- Belt dust and grease mist must stay out of a servo motor's rear end. This part seals the joint between housing and cover.
- Datum: shaft axis, in the plane of the housing's rear face.
- Housing face: 60 mm square, each corner recessed 10 mm (walls leaning 3°, so that the recess widens outward; lips R5, roots R5.5). Its round opening is 53.6 mm, widened by four pockets that end in 2.5 mm radii round (±25.75, ±15.2).
- Cover: 1.2 mm sheet of the same outline. Four collars, 4.1 mm across, at (±15, ±26) hold it 0.35 mm off the face, with an M2.5 screw through each.
- The thin cover bends if the joint pushes back hard.
- Up to 130 °C.
- 6,000 a year.

The gap is fixed at 0.35 mm, so thickness sets the squeeze. A 0.5 mm sheet is pressed by 0.15 mm, or 30%. Closed-cell silicone foam does that with little force, which spares the thin cover between its four screws, and it stands 130 °C.

The outline follows the housing, so the seal uses the whole land. That matters at the pockets, where only 1.6 mm of metal is left outside the pocket. The middle opening is 50 mm across, so the foam also spans the mouths of the pockets.

Foam caught under a collar would hold the cover off its stop. Holes of 4.3 mm would leave only 0.1 mm a side round the 4.1 mm collars, and a steel-rule die holds foam to about 0.25 mm. So the holes are 5 mm: that gives 0.45 mm a side and still leaves about 1.5 mm of foam outside each hole, and 0.7 mm on the land inside it. The part is flat with plain edges, so a steel-rule die cuts it from sheet in one stroke.

The model, in build123d:

```python
"""Cover gasket."""

import math
from build123d import *

SIDE = 60
RECESS = 20  # from the axis to the walls of the corner recesses
RECESS_LEAN = 3  # degrees
RECESS_ROOT_R = 5.5
RECESS_LIP_R = 5
CLEAR_M25 = 2.9
GASKET_T = 0.5
COVER_T = 1.2
COVER_SCREW = (15, 26)


def polar(r, angle):
    return r * math.cos(math.radians(angle)), r * math.sin(math.radians(angle))


def turned(corners, angle):
    """The corners of an outline, turned about the origin."""
    c, s = polar(1, angle)
    return [(x * c - y * s, x * s + y * c, *rest) for x, y, *rest in corners]


def repeated(corners, count):
    return [p for k in range(count) for p in turned(corners, 360 / count * k)]


def four(x, y):
    return [(x, y), (-x, y), (-x, -y), (x, -y)]


def bend(before, corner, after):
    """Where the rounding of a corner starts, passes and ends; a sharp corner is one point."""
    here = Vector(corner[:2])
    if len(corner) == 2:
        return [here]
    a, b = ((Vector(p[:2]) - here).normalized() for p in (before, after))
    half, radius = math.radians(a.get_angle(b)) / 2, corner[2]
    return [here + a * (radius / math.tan(half)), here + (a + b).normalized() * (radius / math.sin(half) - radius), here + b * (radius / math.tan(half))]


def outline(corners, plane=Plane.XY):
    """A face from corners (x, y) or (x, y, radius)."""
    bends = [bend(corners[k - 1], corner, corners[(k + 1) % len(corners)]) for k, corner in enumerate(corners)]
    edges = []
    for last, points in zip([bends[-1], *bends], bends):
        edges.append(Edge.make_line(last[-1], points[0]))
        if len(points) > 1:
            edges.append(Edge.make_three_point_arc(*points))
    face = Face(Wire(edges))
    return plane * (face if face.normal_at().Z > 0 else -face)


LIP = RECESS - (SIDE / 2 - RECESS) * math.tan(math.radians(RECESS_LEAN))
BODY_OUTLINE = repeated([(SIDE / 2, LIP, RECESS_LIP_R), (RECESS, RECESS, RECESS_ROOT_R), (LIP, SIDE / 2, RECESS_LIP_R)], 4)

with BuildPart() as gasket:
    with BuildSketch():
        add(outline(BODY_OUTLINE))
        Circle(25, mode=Mode.SUBTRACT)
        with Locations(*four(*COVER_SCREW)):
            Circle((CLEAR_M25 + COVER_T) / 2 + 0.45, mode=Mode.SUBTRACT)  # clears the cover's collars by more than the die's error
    extrude(amount=GASKET_T)

result = gasket.part
```
